- The curved front of a robot's column; it also carries a decorative panel with two loudspeakers.
- Datum: the upright axis of the curve, at the top edge.
- Behind it, two ribs and four battens are shaped to radius 164. They take 2.2 mm tapping screws: the ribs at 9 and 493 down, at arcs of 0, ±55 and ±110 mm; the battens at ±164 mm, in two groups of six at 34 mm pitch, centred 208 and 408 down. Arcs are measured at radius 166.
- Side plates, 2 thick, have inner faces at x ±142 and front edges 81.8 ahead of the axis. Their edges should not show.
- Below the skin, a fairing begins 509 down.
- The panel lies on the outside at radius 166, held by 19 M3 screws round its rim. Its speaker boss has three 2.9 mm screws on the centre line, at 112, 235 and 320 down.
- Speaker magnets, 32 across, pass through at 156 and 385 down.
- Hands touch the edges. Pieces over 300 mm are deburred by hand.
- Two a year.

The ribs ask for an inner radius of 164 and the panel for an outer one of 166. That makes a 2 mm sheet, rolled to one radius. Aluminium 5052 rolls well, and every hole can be laser-cut while the sheet is flat.

The arc spans 120°. Its ends then stand just in front of the side plates' edges. The gap is 0.2 mm at the skin's inner face and opens to 1.2 mm at the outer, as the ends are cut square to the curve. Seen from the front they hide all but the outer 0.4 mm of each plate, which is mostly its brushed corner and is white like the skin. The height is 508 mm, enough to take the lower rib's screws and 1 mm short of the fairing.

34 holes of 2.5 mm fix the skin to ribs and battens, so both the straight and the curved edges are held to shape. Only the top 123 mm of each straight edge has no screws; it depends on the rolling, which must keep its radius right to the ends. The 19 panel holes are 3.4 mm and the three for the speaker boss 3.3 mm.

Two ports of 56 mm clear the magnets by at least 11 mm all round.

The outline and both ports have a 0.3 mm break on both sides, brushed by hand before coating. The ports need it too: the panel covers them from outside only, and fingers that wire the speakers from behind would touch sharp laser-cut edges. White powder coat follows.

The part in CadQuery (millimetres):

```python
"""Front skin."""

import math
import cadquery as cq


def sin(degrees):
    return math.sin(math.radians(degrees))


def cos(degrees):
    return math.cos(math.radians(degrees))


BOTH = (-1, 1)
EDGE_BREAK = 0.3  # the cut edges of the large sheets are brushed to this before they are coated
CLEAR = {2.2: 2.5, 2.9: 3.3, 3: 3.4}
SKIN_R, SKIN_ANGLE, SKIN_END, SHEET = 166, 60, -508, 2
SHELF_T = 2
SHELF_Z = dict(top=0, bottom=-484)

# Places on the rolled front are (arc, z), the arc measured round the outside from its crown.
BATTEN_Z = (-208, -408)
RIB_H = 14
BATTEN_SKIN_SCREWS = [(s * 164, z) for s in BOTH for z in range(-85, 86, 34)]
RIB_SKIN_SCREWS = [(arc, -SHELF_T - RIB_H / 2) for arc in (-110, -55, 0, 55, 110)]
SKIN_MIDDLE = SKIN_R - SHEET / 2
PORT_D = 56
PANEL_SCREWS = [(s * arc, z) for arc, z in ((0, -64), (46, -76), (82, -110), (96, -159), (91, -208), (86, -259), (80, -309), (75, -359), (68, -409), (36, -449)) for s in (BOTH if arc else (1,))]
GRILLES = ((-156, 84), (-385, 72))
BAFFLE_SCREWS = [(0, z) for z in (-112, -235, -320)]


def span(width, middle=0):
    return middle - width / 2, middle + width / 2


def on_skin(arc, z, radius=SKIN_R, measured=SKIN_R):
    """A point on the rolled front, so far round from its crown; the arc is measured at a radius of its own."""
    angle = math.degrees(arc / measured)
    return cq.Vector(radius * sin(angle), -radius * cos(angle), z)


def holes(places, d):
    """Radial drills through the skin at each place."""
    drill = cq.Workplane("XZ").workplane(offset=SKIN_R - 2 * SHEET).circle(d / 2).extrude(3 * SHEET).val()
    return cq.Compound.makeCompound([
        drill.moved(cq.Location((0, 0, z), (0, 0, 1), math.degrees(arc / SKIN_R)))
        for arc, z in places
    ])


def round_runs(z, r):
    return [[(r * cos(a), z + r * sin(a)) for a in range(start, start + 181, 15)] for start in (0, 180)]


def wrapped_port(z, measured):
    """A round port laid round the skin, as a body with radial walls. It flares through both faces of the skin, and so breaks the port's edges."""
    (low, high), inner, past = span(20, SKIN_R), SKIN_R - SHEET, 1  # the flare runs on so far past each face
    narrow, wide = PORT_D / 2, PORT_D / 2 + EDGE_BREAK + past
    rims = (
        (low, wide),
        (inner - past, wide),
        (inner + EDGE_BREAK, narrow),
        (SKIN_R - EDGE_BREAK, narrow),
        (SKIN_R + past, wide),
        (high, wide),
    )
    wires = []
    for r, size in rims:
        edges = [
            cq.Edge.makeSpline([on_skin(*p, r, measured) for p in run], parameters=list(range(len(run))))
            for run in round_runs(z, size)
        ]
        wires.append(cq.Wire.assembleEdges(edges))
    return cq.Solid.makeLoft(wires, True)


def skin_screws():
    rows = [(arc, level + z) for level in BATTEN_Z for arc, z in BATTEN_SKIN_SCREWS]
    return rows + [(arc, SHELF_Z[level] + z) for level in ("top", "bottom") for arc, z in RIB_SKIN_SCREWS]


def make_front_skin():
    inner = SKIN_R - SHEET
    x, y = sin(SKIN_ANGLE), -cos(SKIN_ANGLE)
    skin = (
        cq.Workplane("XY", origin=(0, 0, SKIN_END))
        .moveTo(-inner * x, inner * y)
        .threePointArc((0, -inner), (inner * x, inner * y))
        .lineTo(SKIN_R * x, SKIN_R * y)
        .threePointArc((0, -SKIN_R), (-SKIN_R * x, SKIN_R * y))
        .close()
        .extrude(-SKIN_END)
    )
    # all edges but the short ones across the sheet at its corners
    skin = skin.edges().filter(lambda e: e.Length() > 2 * SHEET).chamfer(EDGE_BREAK)
    for z, _ in GRILLES:
        skin = skin.cut(cq.Workplane(obj=wrapped_port(z, SKIN_MIDDLE)))
    return (
        skin
        .cut(holes(skin_screws(), CLEAR[2.2]))
        .cut(holes(PANEL_SCREWS, CLEAR[3]))
        .cut(holes(BAFFLE_SCREWS, CLEAR[2.9]))
    )


result = make_front_skin()
```
